- The rear panel of a toy excavator's bucket, which carries 20 g and is built without glue.
- Measured at mid-thickness, it spans 24.5 mm from its corner with the top panel to its corner with the floor. Both neighbours are 2.5 mm thick and turn away by 52°.
- Two cheeks close the sides. They are 42.5 mm apart inside and 47.5 mm outside, and can take a tab at the middle of the span.
- Two drive brackets, 2.5 mm thick, are centred 13.75 mm to each side of the middle. Their toes cross the top corner and reach 2.5 mm along this panel; it has to keep them from sliding sideways.
- The drive loads the panel with up to 18 N, which goes on into the cheeks.
- Yearly need: 5,000.

With 52° corners, square-cut panels 2.5 mm thick would collide on the inside if they ran to the corner. Each has to stop 1.25 × tan 26° = 0.61 mm short. I take 0.65 mm, so the panel is 23.2 mm long and its inner edges just meet the neighbours'. No bevel is needed, and a laser can cut it from 2.5 mm plywood.

It is 42.5 mm wide, with one 6.5 mm tab through each cheek. At 18 N each tab carries 9 N over 16 mm², or about 0.6 MPa in shear.

Two notches in the top edge take the brackets' toes. They are 2.4 mm wide, which grips the toes and sets their spacing, and 1.85 mm deep, so they end exactly 2.5 mm from the corner. Their mouths are flared.

CAD program (build123d, mm):

```python
"""Bucket back, about the middle of its span and thickness; its corner with the top panel lies at x = -12.25."""

import math
from build123d import *

T = 2.5  # basswood plywood for model kits; each batch is measured, and slots and widths follow it
GRIP = 0.1  # a slot is so much smaller than the tab that is pressed into it; the kerf is set on a trial joint
LEAD = 0.5  # lead-in chamfer on the corners of tabs and the mouths of notches
OUTER_W = 30  # over the outer faces of the two drive brackets
BUCKET_W = 47.5
BUCKET_GAP = BUCKET_W - 2 * T
SHELL_RUNS = ((33.5, -20), (24.5, -72), (24.5, -124), (35, -149))  # length and heading: top, back, floor, lip
PANEL_TRIM = 0.65  # panels end short of the sharp corners, so that their inner edges meet; the lip begins right at its blunt one
BUCKET_TAB = 6.5
TOE_END = 2.5


def tabs(width, length):
    """Adds a strip along y whose ends are tabs, with a lead-in at each corner."""
    x, y = width / 2, length / 2
    half = [(x - LEAD, -y), (x, LEAD - y), (x, y - LEAD), (x - LEAD, y)]
    Polygon(*half, *[(-u, -v) for u, v in half], align=None)


def notch(floor, mouth, across, width=T - GRIP):
    """Cuts a notch along x that grips a crossing plate; its mouth is flared."""
    lead = math.copysign(LEAD, mouth - floor)
    flank = [(floor, width / 2), (mouth - lead, width / 2), (mouth + lead, width / 2 + 2 * LEAD)]
    Polygon(*[(x, across - y) for x, y in flank], *[(x, across + y) for x, y in flank[::-1]], align=None, mode=Mode.SUBTRACT)


half = SHELL_RUNS[1][0] / 2
with BuildPart() as back:
    with BuildSketch():
        Rectangle(2 * (half - PANEL_TRIM), BUCKET_GAP)
        tabs(BUCKET_TAB, BUCKET_W)
        for side in (-1, 1):  # the brackets' toes stand in these, which also set their spacing
            notch(TOE_END - half, PANEL_TRIM - half, side * (OUTER_W - T) / 2)
    extrude(amount=T / 2, both=True)

result = back.part
```
